Two laser scanners on our delivery robot look out through a 35 mm slot between a flat deck and the cabinet above. We need something in the middle of that slot to hide four posts and a cable trunk.

From the centre of the deck: posts of 20 mm diameter at (±148, ±200); trunk at (0, -90), in a grommet with a 34 mm flange; four M6 button-head screws, which hold the deck down, at (±135, ±90). The posts go in after your part.

The scanners sit at (185, 305) and (-185, -305). Each is blind only in the quarter that faces the centre, so keep within x ±185 and y ±305. Stray reflections upset them. There's no load beyond a cleaning cloth. Yearly need: 200.

A shallow tray with four upstanding sides hides everything and needs no frame. Nothing loads it, so 1 mm aluminium 5052 is enough, laser cut, bent four times and powder coated black against reflections.

Outside it measures 340 x 450 mm. That is well inside the limits of 370 and 610, so all of it lies in both scanners' blind quarters. The side walls pass the posts by 11 mm and the end walls by 14 mm. It is 34 mm high, which leaves 1 mm under the cabinet, so it can't carry the cabinet's weight by mistake.

The deck's own four screws clamp it through 6.6 mm holes, so it needs no fasteners of its own. The post holes are 23 mm, so the posts can be set from above without scraping the paint, and the trunk's hole is 40 mm to clear the grommet. The sides stop short of each other at the corners, which spares any welding.

CAD program (build123d, mm):

```python
"""Slot liner. Hides the posts and the trunk inside the scanner slot."""

from build123d import *

SIDES = ENDS = (-1, 1)  # left and right; rear and front
CORNERS = [(s, e) for s in SIDES for e in ENDS]
DECK_SCREWS = [(s * 135, e * 90) for s, e in CORNERS]
CORE, CORE_T = (340, 450, 34), 1
TRUNK_AT = (0, -90)
BIG_WAY = 30
POST_X = 148
POST_Y = 200
POST_D = 20
POSTS = [(s * POST_X, e * POST_Y) for s, e in CORNERS]
CLEAR = {3: 3.4, 4: 4.5, 5: 5.5, 6: 6.6, 8: 9}
UP = (0, 0, 1)
ON_FLOOR = (Align.CENTER, Align.CENTER, Align.MIN)
CUT = Mode.SUBTRACT


def outline(corners, plane=Plane.XY):
    """A face through corners (u, v) or (u, v, radius)."""
    turn = sum(a[0] * b[1] - a[1] * b[0] for a, b in zip(corners, [*corners[1:], corners[0]]))
    with BuildSketch(plane) as face:
        Polygon(*[tuple(c[:2]) for c in (corners if turn > 0 else corners[::-1])], align=None)
        for u, v, *radius in corners:
            if radius and radius[0]:
                fillet(face.vertices().sort_by_distance((u, v, 0))[0], radius[0])
    return face.sketch


def section(points, t, plane=Plane.XY):
    """Bent sheet in section, lying to the left of points (u, v) or (u, v, inside radius); the radius is t unless given."""
    ways = [(Vector(*b[:2]) - Vector(*a[:2])).normalized() for a, b in zip(points, points[1:])]
    near, far = [], []
    for (u, v, *radius), a, b in zip(points, [ways[0], *ways], [*ways, ways[-1]]):
        r, turn = (radius or [t])[0], a.cross(b).Z
        across = Vector(-a.Y - b.Y, a.X + b.X) * (t / (1 + a.dot(b)))
        radii = (0, 0) if abs(turn) < 1e-6 else (r + t, r) if turn > 0 else (r, r + t)
        near.append((u, v, radii[0]))
        far.append((u + across.X, v + across.Y, radii[1]))
    return outline(near + far[::-1], plane)


def pad(size, at=(0, 0), r=0, plane=Plane.XY):
    """A rectangle with round corners, or a slot if they meet."""
    with BuildSketch(plane) as face:
        with Locations(tuple(at)):
            if 2 * r >= min(size[:2]):
                SlotOverall(max(size[:2]), min(size[:2]), rotation=90 * (size[1] > size[0]))
            elif r:
                RectangleRounded(*size[:2], r)
            else:
                Rectangle(*size[:2])
    return face.sketch


def rods(plane, points, d, length, mode=Mode.ADD):
    """Round bosses that stand on the plane; a negative length goes against its normal."""
    with Locations(plane.offset(min(length, 0))), Locations(*[tuple(p) for p in points]):
        Cylinder(d / 2, abs(length), align=ON_FLOOR, mode=mode)


def holes(plane, points, d, depth):
    rods(plane, points, d, depth, CUT)


def flange(out, reach, span, t, z, rim):
    """A flange bent from a sheet between z and z + t: its outside lies at reach in the direction out, its edge at the height rim."""
    plane = Plane(origin=(0, 0, 0), x_dir=out, z_dir=Vector(out).cross(Vector(UP)))
    ends = sorted(v * (plane.z_dir.X + plane.z_dir.Y) for v in span)
    root = reach - 3 * t
    points = [(root, z), (reach, z), (reach, rim)] if rim > z else [(reach, rim), (reach, z + t), (root, z + t)]
    extrude(section(points, t, plane.offset(ends[0])), ends[1] - ends[0])


x, y = CORE[0] / 2 - 2 * CORE_T, CORE[1] / 2 - 2 * CORE_T
with BuildPart() as liner:
    extrude(pad((2 * x, 2 * y)), CORE_T)
    for s in SIDES:
        flange((s, 0, 0), CORE[0] / 2, (-y, y), CORE_T, 0, CORE[2])
        flange((0, s, 0), CORE[1] / 2, (-x, x), CORE_T, 0, CORE[2])
    holes(Plane.XY, POSTS, POST_D + 3, CORE_T)
    holes(Plane.XY, DECK_SCREWS, CLEAR[6], CORE_T)
    holes(Plane.XY, [TRUNK_AT], BIG_WAY + 10, CORE_T)

result = liner.part
```
